- Joins a hydraulic damper's rod to the crank of a leg brace's knee.
- Datum: crank pin's centre, Y along the rod, Z along the pin.
- Pin of 10 in a wrapped composite bush 10×12×10, which is pressed into this part (H7 seat).
- It works in a fork: slot 10.4 wide along Z, floor 9.7 from the pin's centre.
- The rod has an M8×1 end with a 6.5 point, chamfered to a 6.1 face, 10.5 long beyond the face it enters. Its thread has no undercut, and runs out 0.75 inside that face into a 7.95 shank. Push must go through the point, pull through the thread.
- At full stroke the cylinder's gland comes within 20.1 of the pin's centre.
- Load: at most 9.9 kN push and 8.6 kN pull; the crank turns up to 125° about it.
- Needed: 400 yearly. Indoors and out, behind a drip-proof cover.

The slot and its floor fix the envelope: the eye is 10 mm thick and 9 mm in radius, which leaves 0.2 mm at each face and 0.7 mm at the floor. That leaves 3 mm of wall round the bush, and 8.6 kN / (2 × 3 × 10 mm) = 143 MPa in pull. Behind the rod's point only 2.5 mm remain before the bush, and the point presses with about 340 MPa. Both ask for steel, so I mill it from 42CrMo4 and blacken it.

The shank ends 19 mm from the pin, 1.1 mm short of the gland at full stroke. It is 12 mm wide. The M8×1 thread leaves just 1 mm of wall at the flat faces but 2 mm at the sides, 70 mm² in all, or 123 MPa. The hole is blind, with a plain mouth, 8.1 mm wide and 1.5 mm deep, that clears the run-out of the rod's thread. It leaves 0.15 mm of play round the shank, so the thread centres the rod.

CAD program (build123d, mm):

```python
"""Rod eye."""

from math import acos, atan2, cos, degrees, hypot, radians, sin
from build123d import *

ROD_EYE_BUSH = (10, 12, 10)
ROD_D = 8
ROD_EYE_R = 9
ROD_EYE_HALF = 5
ROD_EYE_SHANK = 6
ROD_FROM = 19
ROD_STUDS, ROD_PILOT, ROD_POINT = (10.5, 13.5), 1.5, (6.5, 2)  # the rod's threads have no undercut, and its points bear on the floors of their holes
PITCH = {2: 0.4, 2.5: 0.45, 3: 0.5, 4: 0.7, 5: 0.8, 6: 1, 8: 1, 14: 1, 16: 1, 25: 1}


def polar(r, angle, centre=(0, 0)):
    return (centre[0] + r * cos(radians(angle)), centre[1] + r * sin(radians(angle)))


def belt(*wheels):
    """A face inside a line drawn taut, anticlockwise, round circles (x, y, radius); a negative radius is a hollow, and 0 a corner."""
    spans = []
    for (ax, ay, ar), (bx, by, br) in zip(wheels, wheels[1:] + wheels[:1]):
        out = degrees(atan2(by - ay, bx - ax) - acos((ar - br) / hypot(bx - ax, by - ay)))
        spans.append((out, polar(ar, out, (ax, ay)), polar(br, out, (bx, by))))
    edges = []
    for (x, y, r), (came, _, start), (goes, end, onward) in zip(wheels, spans[-1:] + spans[:-1], spans):
        if r:
            turn = (goes - came) % 360 if r > 0 else -((came - goes) % 360)
            edges.append(Edge.make_three_point_arc(start, polar(r, came + turn / 2, (x, y)), end))
        edges.append(Edge.make_line(end, onward))
    return Face(Wire(edges))


def turned(profile):
    """A solid of revolution about Z through corners (diameter, z)."""
    return Solid.revolve(Face(Wire.make_polygon([(d / 2, 0, z) for d, z in profile])), 360, Axis.Z)


def boss(face, z0, z1, at=Location()):
    extrude(at * Pos(0, 0, z0) * face, z1 - z0, Plane(at).z_dir)


def holes(d, mouth, floor, places, lead=0, at=Location()):
    """Flat-ended holes from the mouth's height to the floor's, with a lead-in chamfer."""
    out = 1 if mouth > floor else -1
    top = [(d, mouth - out * lead), (d + 2 * lead, mouth)] if lead else [(d, mouth)]
    tool = turned([(0, floor), (d, floor), *top, (0, mouth)])
    add([at * Pos(*place) * tool for place in places], mode=Mode.SUBTRACT)


def core_of(d):
    return round(d - PITCH[d], 2)


def tapped(d, mouth, end, places, at=Location()):
    """Blind threads, with the core hole two pitches deeper."""
    holes(d, mouth, end, places, at=at)
    holes(core_of(d), mouth, end + 2 * PITCH[d] * (1 if end > mouth else -1), places, at=at)


ALONG_Y = Rot(-90, 0, 0)


def rod_seat(mouth, way, stud, at=Location()):
    """A plain mouth, which clears the thread's run-out, and a blind thread for an end of the rod."""
    holes(ROD_D + 0.1, mouth, mouth + way * ROD_PILOT, [(0, 0)], at=at)
    tapped(ROD_D, mouth, mouth + way * (stud - ROD_POINT[1]), [(0, 0)], at)


s = ROD_EYE_SHANK
with BuildPart() as eye:
    boss(belt((0, 0, ROD_EYE_R), (s + 4, 8.5, -4), (s - 0.5, ROD_FROM - 0.5, 0.5), (0.5 - s, ROD_FROM - 0.5, 0.5), (-s - 4, 8.5, -4)), -ROD_EYE_HALF, ROD_EYE_HALF)
    holes(ROD_EYE_BUSH[1], ROD_EYE_HALF, -ROD_EYE_HALF, [(0, 0)], 0.3)
    rod_seat(ROD_FROM, -1, ROD_STUDS[0], ALONG_Y)

result = eye.part
```
